Two motors on a robot's arm need a cover. You design its front, roof and back; two flat side panels, 2 mm thick, are welded on and bring the width to 150 mm.

Datum: the cable conduit's axis at the deck, x toward the elbow. The motors stand at x −218 and −84 and are 190 mm high; their mounting plates reach y ±68. A tower begins at x −312, and the next motor's plugs at x 95. A bracket with its back at x 79 has its top at 227 mm, with M4 threads at x 60, y ±54. The deck has M4 threads at x −292, y ±65.

Fittings on the bracket come up through the roof, within x −43 to 32 and y −57 to 65, with a button, Ø18, at x 48. The conduit, Ø44 at its collar, stays connected when the cover lifts off. It moves with the arm. 300 a year.

The cover moves with the arm and carries nothing, so it is 2 mm aluminium 5052-H32, which bends and welds well. Front, roof and back are one strip, laser-cut and bent, so only the sides need seams.

The strip is 146 mm wide; with both panels that makes 150. The roof's underside rests on the bracket at 227 mm, which leaves 37 mm above the motors. The back wall stands just behind the bracket. At the front, a 31 mm flange turns outward onto the deck, so its two screws are reached from above, and ends 3 mm short of the tower.

An opening of 80 × 126 mm clears the fittings. From there a slot 48 mm wide runs through the roof and down the whole back. The conduit's 44 mm collar passes it, so the hood lifts off with every line connected. The two roof holes are 5.5 mm for M4 screws, because the bends add up their tolerances.

The part in CadQuery (millimetres):

```python
"""Hood."""

import cadquery as cq

FINE_BREAK = 0.3
CLEAR = {3: 3.4, 4: 4.5, 5: 5.5, 6: 6.6, 8: 9, 10: 11}
SHEET = 2
HOOD_X, HOOD_W, HOOD_H, HOOD_R, HOOD_FOOT = (-442, -83), 150, 229, 4, 31
SOCKET_X = -164
HOOD_OPENING, HOOD_SLOT_W = (80, 126, 12), 48  # the hood lifts off over the bracket's fittings and the conduit


def pair(x, y):
    return [(x, -y), (x, y)]


def break_cut_edges(sheet):
    """Chamfers a sheet cover wherever a narrow cut face meets one of its two skins."""
    cut = sheet.faces().filter(lambda face: face.Area() < SHEET / 2 * sum(edge.Length() for edge in face.Edges()))
    # the edges as short as the sheet is thick lie between two cut faces
    return cut.edges().filter(lambda edge: edge.Length() > 1.5 * SHEET).chamfer(FINE_BREAK)


HOOD_FOOT_SCREWS = pair(HOOD_X[0] - 14, 65)
HOOD_FRONT, HOOD_BACK = (x - SOCKET_X for x in HOOD_X)
HOOD_SCREWS, HOOD_OPENING_AT = pair(60, 54), (-7, 3)
OUTER_R = HOOD_R + SHEET

# the bent sheet: foot, front, top and back
hood = (
    cq.Workplane("XZ")
    .moveTo(HOOD_FRONT - HOOD_FOOT, 0)
    .hLineTo(HOOD_FRONT + SHEET - OUTER_R)
    .tangentArcPoint((OUTER_R, OUTER_R))
    .vLineTo(HOOD_H - OUTER_R)
    .tangentArcPoint((HOOD_R, HOOD_R))
    .hLineTo(HOOD_BACK - OUTER_R)
    .tangentArcPoint((HOOD_R, -HOOD_R))
    .vLineTo(0)
    .hLineTo(HOOD_BACK)
    .vLineTo(HOOD_H - OUTER_R)
    .tangentArcPoint((-OUTER_R, OUTER_R))
    .hLineTo(HOOD_FRONT + OUTER_R)
    .tangentArcPoint((-OUTER_R, -OUTER_R))
    .vLineTo(OUTER_R)
    .tangentArcPoint((-HOOD_R, -HOOD_R))
    .hLineTo(HOOD_FRONT - HOOD_FOOT)
    .close()
    .extrude(HOOD_W / 2 - SHEET, both=True)
)

hood_opening = (
    cq.Workplane("XY", origin=(*HOOD_OPENING_AT, HOOD_H))
    .rect(*HOOD_OPENING[:2])
    .extrude(-SHEET)
    .edges("|Z")
    .fillet(HOOD_OPENING[2])
)
hood_slot = cq.Workplane("XY").box(HOOD_BACK, HOOD_SLOT_W, HOOD_H, centered=(False, True, False))
hood = break_cut_edges(hood.cut(hood_opening).cut(hood_slot))

hood = (
    hood.copyWorkplane(cq.Workplane("XY", origin=(0, 0, HOOD_H)))
    .pushPoints(HOOD_SCREWS)
    .hole(CLEAR[5])  # a size up, for the bends' tolerance
    .copyWorkplane(cq.Workplane("XY", origin=(0, 0, SHEET)))
    .pushPoints([(x - SOCKET_X, y) for x, y in HOOD_FOOT_SCREWS])
    .hole(CLEAR[4])
)

result = hood
```
